Between the foot of a disinfection robot's mast and the collar under its spray head, a straight tube carries peroxide mist upward and the head's loads down. Both neighbours are PVC with sockets of 48.2 mm bore; from the seat in the foot as zero, the lower socket reaches up 25 mm, and the upper one runs from 269 to its seat at 282. The foot's throat below is 42 mm wide, and the tube should not narrow the way. Crews lift the full robot by it, with 250 N, and a hand on an outlet presses down with 100 N, 146 mm off the axis. It is in plain view, gets wiped often, and 20 are made a year.

With PVC sockets at both ends, PVC pipe can be solvent-cemented and needs no fasteners. It stands up to the mist and is white throughout, so it isn't painted. Stock pipe of 48 mm enters the 48.2 mm sockets; sawn to 282 mm, it stands on both seats.

That leaves the wall. At 2 mm the bore is 44, wider than the foot's 42 mm throat, so the tube never chokes the flow. The section is 289 mm², so a 250 N lift is 0.9 MPa. The hand's 100 N at 146 mm gives 14,600 N mm over a section modulus of 3,190 mm³, or 4.6 MPa, about a tenth of what PVC bears. More wall would only add weight high up.

The model, in OpenSCAD:

```openscad
// Mast tube.

$fn = 96;

skirt_z = 68;
skirt_h = 98;
slot_h = 25;
cabinet_z = skirt_z + skirt_h + slot_h;
shell_h = 524;
lid_t = 3;
lid_z = cabinet_z + shell_h;
lid_top = lid_z + lid_t;
mast_d = 48;
mast_wall = 2;
foot_stop = 40;
collar_z = 1027;
collar_socket = 13;
mast_z = lid_top + foot_stop;
mast_l = collar_z + collar_socket - mast_z;

module pipe(d, wall, length) {
    linear_extrude(length)
        difference() {
            circle(d = d);
            circle(d = d - 2 * wall);
        }
}

pipe(mast_d, mast_wall, mast_l);
```
